- Mounts a servo motor on a robot's elbow housing, in line with the reducer that it drives.
- Datum: the housing's machined face and the motor's axis.
- Housing: a 96 mm bore that is in line with the reducer, and four M6 threads on a 110 mm circle, 10.5 mm deep. The face lies in a recess 28 mm deep, which is 129 mm across in its lowest 8 mm and 134 mm above. An O-ring seat at the bore's edge is already there.
- Motor: 80 mm square, 3.1 kg, 150 mm long; pilot 70 mm, 3 mm high; four 6.6 mm holes on a 90 mm circle, at 45° to the housing's threads.
- Grease fills the space behind and must not leak out, at the motor's joint either.
- The motor's torque peaks at about 7 N m.
- 300 a year.

The motor's screws lie on 90 mm, inside the housing's 96 mm bore, so it can't be bolted to the housing directly. A round plate bridges the two.

What matters is that its spigot and its motor bore are concentric. I turn both in one chucking from 6061. The spigot is 6 mm long and 0.08 mm smaller than the housing's bore; the motor's pilot enters a 70 mm bore.

The plate is 14 mm thick. The motor's M6 threads are 9.5 mm deep and blind, since a through hole would let grease out along the screws. A step 1.2 mm deep round the motor bore takes a 1.5 mm O-ring, squeezed by 20%.

The four screws to the housing sit 55 mm from the axis, clear of the motor's flat sides 40 mm out. The plate is 128 mm across and is anodised.

The model, in CadQuery:

```python
"""J3 motor plate."""

import cadquery as cq

LEAD = 0.5
PITCH = {3: 0.5, 4: 0.7, 5: 0.8, 6: 1, 8: 1.25, 10: 1.5, 12: 1.75}  # ISO metric coarse
CLEAR = {3: 3.4, 4: 4.5, 5: 5.5, 6: 6.6, 8: 9, 10: 11, 12: 13.5}  # clearance holes
SINK = {3: 6, 4: 8, 5: 9.5, 6: 11}  # counterbores for cap screws
SLIP = 0.04
CORD_SEAT = (1.95, 1.2)
MOTOR_750_PILOT, MOTOR_750_CIRCLE = 70, 90  # J3
J3_PLATE_D, J3_PLATE_T, J3_PLATE_CIRCLE = 128, 14, 110
J3_SPIGOT, J3_SPIGOT_L = 96, 6


def tap_drill(m):
    return round(m - PITCH[m] + 0.01, 1)


inner, outer, spigot = MOTOR_750_PILOT / 2, J3_PLATE_D / 2, (J3_SPIGOT - 2 * SLIP) / 2
seal = inner + CORD_SEAT[0]

boss = cq.Workplane("XY").circle(spigot).extrude(-J3_SPIGOT_L).faces("<Z").edges().chamfer(LEAD)
plate = cq.Workplane("XY").circle(outer).extrude(J3_PLATE_T).edges("%CIRCLE").chamfer(LEAD).union(boss)

# Motor pilot bore, with the cord seat around its mouth
plate = (
    plate.faces(">Z").workplane(origin=(0, 0, 0))
    .cboreHole(2 * inner, 2 * seal, CORD_SEAT[1])
    .edges("%CIRCLE").edges(cq.selectors.RadiusNthSelector(0)).edges(">Z")
    .chamfer(LEAD)
)

plate = (
    plate.faces(">Z").workplane(origin=(0, 0, 0))
    .polarArray(J3_PLATE_CIRCLE / 2, 0, 360, 4)
    .cboreHole(CLEAR[6], SINK[6], 6.5)
)

# Threads at their major diameter; a blind one is drilled three pitches deeper.
for d, depth in [(6, 9.5), (tap_drill(6), 9.5 + 3 * PITCH[6])]:  # blind, since there is grease behind
    plate = (
        plate.faces(">Z").workplane(origin=(0, 0, 0))
        .polarArray(MOTOR_750_CIRCLE / 2, 45, 360, 4)
        .hole(d, depth)
    )

result = plate
```
